Design the flexible toothed cup that turns a reducer's output, measured from its open end. A ball bearing race, 55.6 mm across and lying from 0.5 to 9 mm, springs it oval by 0.29 mm (0.32 mm at the open end) 7,000 times a minute, into a fixed ring of 202 teeth, module 0.29, whose bore is 58.29 mm and against which it must lose two teeth a turn. At 31.5 mm it seats on an output ring with a 20 mm centring bore, eight M6 screws on 30 mm and, midway between them, eight 3 mm dowels on 28 mm, clamped from inside by a ring with a 38 mm flat, whose 19.97 mm spigot passes through the cup into that bore and centres it; it carries 152 N m at each start and 279 N m in emergencies, runs in grease, and is made 5,000 times a year by a shop with involute hobs and no shot peening.

Endless flexing, with no peening to help, sets the sections. The cup is forged in 42CrMo4 and delivered at 38 HRC, so it is finished without later heat treatment.

It has 200 involute teeth, 9 mm wide to end with the race behind them. Shallow roots leave a rim of 0.93 to 0.98 mm; bending it costs 210,000 × 0.466 × 3 × 0.32/28.27² = 118 MPa before notch effect and torque. The gaps sink 0.05 mm toward the open end, where the cup lifts most, so flanks bear along a line.

The barrel is 0.3 mm thick. The floor thins from 0.5 mm at the boss to 0.25 mm at 51 mm diameter, where 279 N m gives 273 MPa of shear. A 38 mm boss, 3 mm thick, takes screws and dowels. It is drilled for the screws while the floor is still thick. The dowel holes are reamed last, at 2.98 mm through the cup's own output ring, so all eight line up; the cup's alone are then opened to 3 H7, and the ring's stay tight on the dowels.

The model, in CadQuery:

```python
"""Flexspline."""

from math import cos, pi, radians, sin, tan
import cadquery as cq

NICK, EDGE, LEAD = 0.2, 0.3, 0.5  # chamfers: thin edges, plain edges, lead-ins
MODULE = 0.29  # on the working pitch circles
CUP_TEETH = 200
PRESSURE_ANGLE = 20.4
CUP_ADDENDUM = 0.6 * MODULE
CUP_DEDENDUM = 0.75 * MODULE  # shallow, with a wide root: it clears the ring's tips and leaves the rim its thickness
TOOTH_WIDTH = 9
CUP_PITCH_R = MODULE * CUP_TEETH / 2
CUP_TIP_R = CUP_PITCH_R + CUP_ADDENDUM
MID_TOOTH = TOOTH_WIDTH / 2
MOUTH_RELIEF = 0.05  # from mid width the cup's gaps sink toward the open end by what the coning lifts it, so the flanks bear along a line
TIP_RELIEF = 0.08  # from mid width the cup's tips fall toward the back, where it is lifted less
CUP_BORE = 55.6  # the rim beneath the teeth is 0.93 to 0.98 thick: it carries the hoop force of the torque, which gathers at the open end
CUP_L, CUP_WALL, CUP_CORNER = 31.5, 0.3, 1.5
DIAPHRAGM_ROOT_T, DIAPHRAGM_T, DIAPHRAGM_THIN_D = 0.5, 0.25, 51
RIM_RUNOUT = 2
BOSS_D, BOSS_T, BOSS_FILLET = 38, 3, 1.5
CUP_FLOOR = CUP_L - BOSS_T
CENTRE_BORE = 20  # H7, centres the cup on the clamp ring's spigot
CUP_SCREW_PCD, CUP_SCREW_COUNT, CUP_SCREW_HOLE = 30, 8, 6.4
DOWEL_PCD = 28
DOWEL_COUNT = 8
DOWEL_D = 3
STAGGER = 180 / CUP_SCREW_COUNT  # dowels lie between the cup screws


def half_section(corners):
    """The sketch of a turned piece through corners (r, z); a third number chamfers that corner, or rounds it if negative."""
    points = [corner[:2] for corner in corners]
    half = cq.Sketch().polygon(points + points[:1])
    for r, z, size in sorted((c for c in corners if len(c) == 3), key=lambda c: abs(c[2])):
        half.reset().vertices(cq.selectors.NearestToPointSelector((r, z, 0)))
        if size > 0:
            half.chamfer(size)
        else:
            half.fillet(-size)
    return half.reset()


def cup_flank(r):
    """The point at radius r on one flank of the cup's gap that lies on x. With so many teeth an involute is all but straight."""
    angle = (pi * MODULE / 4 + (r - CUP_PITCH_R) * tan(radians(PRESSURE_ANGLE))) / CUP_PITCH_R
    return r * cos(angle), r * sin(angle)


# In the unit the cup is sprung oval; it is drawn round, as it is cut
root, tip = cup_flank(CUP_PITCH_R - CUP_DEDENDUM), cup_flank(CUP_PITCH_R + MODULE)
section = cq.Face.makeFromWires(
    cq.Wire.makePolygon(
        [
            cq.Vector(x, y, MID_TOOTH)
            for x, y in [(root[0], -root[1]), (tip[0], -tip[1]), tip, root]
        ],
        close=True,
    )
)
gap = cq.Workplane(
    obj=cq.Solid.extrudeLinear(section, cq.Vector(0, 0, MID_TOOTH + RIM_RUNOUT))
).union(
    cq.Workplane(
        obj=cq.Solid.extrudeLinear(section, cq.Vector(-2 * MOUTH_RELIEF, 0, -2 * MID_TOOTH))
    )
)
gaps = (
    cq.Workplane("XY")
    .polarArray(0, 180 / CUP_TEETH, 360, CUP_TEETH)
    .eachpoint(lambda loc: gap.val().moved(loc))
)

screw_holes = (
    cq.Workplane("XY")
    .polarArray(CUP_SCREW_PCD / 2, 0, 360, CUP_SCREW_COUNT)
    .circle(CUP_SCREW_HOLE / 2)
    .extrude(CUP_L + 1)
)
dowel_holes = (
    cq.Workplane("XY")
    .polarArray(DOWEL_PCD / 2, STAGGER, 360, DOWEL_COUNT)
    .circle(DOWEL_D / 2)
    .extrude(CUP_L + 1)
)

cup = (
    cq.Workplane("XZ")
    .placeSketch(half_section([
        (CUP_BORE / 2, 0, NICK),
        (CUP_TIP_R, 0),
        (CUP_TIP_R, MID_TOOTH),
        (CUP_TIP_R - TIP_RELIEF, TOOTH_WIDTH),
        (CUP_BORE / 2 + CUP_WALL, TOOTH_WIDTH + RIM_RUNOUT),
        (CUP_BORE / 2 + CUP_WALL, CUP_FLOOR + DIAPHRAGM_T, -CUP_CORNER - CUP_WALL),
        (DIAPHRAGM_THIN_D / 2, CUP_FLOOR + DIAPHRAGM_T),
        (BOSS_D / 2, CUP_FLOOR + DIAPHRAGM_ROOT_T, -BOSS_FILLET),
        (BOSS_D / 2, CUP_L, EDGE),
        (CENTRE_BORE / 2, CUP_L, EDGE),
        (CENTRE_BORE / 2, CUP_FLOOR, LEAD),
        (CUP_BORE / 2, CUP_FLOOR, -CUP_CORNER),
    ]))
    .revolve(360, (0, 0, 0), (0, 1, 0))
    .cut(screw_holes)
    .cut(dowel_holes)
    .cut(gaps)
)

result = cup
```
